The camera of a drone is tilted by a motor on one side only, so the whole unit hangs heavy to that side on its roll axis. A counterweight on the other side puts this right.

- Moment to balance about the roll axis: about 160 g mm (estimate). No more than 20 g mm may remain.
- Place: on the outer face of a flat aluminium arm, 21 mm from the roll axis. The face is a round pad, 22 mm across.
- Room: a plastic cover closes over it, 18.6 mm across inside and with its end wall 4.8 mm from the pad.
- The craft's compass is some 100 mm away, so it must not be magnetic.
- It sees vibration and hard landings, and is never adjusted.
- Quantity: 100,000 a year.

The room decides the material. Aluminium, 18 mm across and filling the whole 4.8 mm, weighs 3.3 g and gives only 77 g mm. Plain steel would disturb the compass. Brass is dense, not magnetic and cheap as bar.

A disc of 18 mm diameter leaves 0.3 mm all round inside the cover. At 3.2 mm thick it weighs 6.9 g, with its middle 22.6 mm from the roll axis: 156 g mm, which leaves about 4 g mm. It also leaves 1.6 mm to the cover's end wall, so the thickness can still change if the finished unit weighs out differently.

The disc is sawn from round bar, with no hole and no turning. Thickness sets the balance, and 0.1 mm of it is worth only 5 g mm, well within a saw's reach. The flat face gives 254 mm² for bonding to the pad.

CAD program (build123d, mm):

```python
"""Balance weight."""

import math
from build123d import *

BALANCE_D, BALANCE_THICK = 18, 3.2  # brass, opposite the pitch motor


def tan(degrees):
    return math.tan(math.radians(degrees))


class Turned(BasePartObject):
    """A body turned about z from (radius, z) corners; a third number rounds its corner."""

    def __init__(self, *corners, mode=Mode.ADD):
        outline = Face(Wire.make_polygon([(r, 0, z) for r, z, *_ in corners]))
        for r, z, blend in (corner for corner in corners if any(corner[2:])):
            outline = outline.fillet_2d(blend, outline.vertices().sort_by_distance((r, 0, z))[:1])
        super().__init__(Solid.revolve(outline, 360, Axis.Z), mode=mode)


class Peg(Turned):
    """A boss or a core pin: d across at the level `root`, and drafted toward the level `tip`."""

    def __init__(self, d, root, tip, draft=0.0, corner=0.0, mode=Mode.ADD):
        super().__init__((0, root), (d / 2, root), (d / 2 - abs(tip - root) * tan(draft), tip, corner), (0, tip), mode=mode)


with BuildPart() as weight:
    Peg(BALANCE_D, 0, BALANCE_THICK)

result = weight.part
```
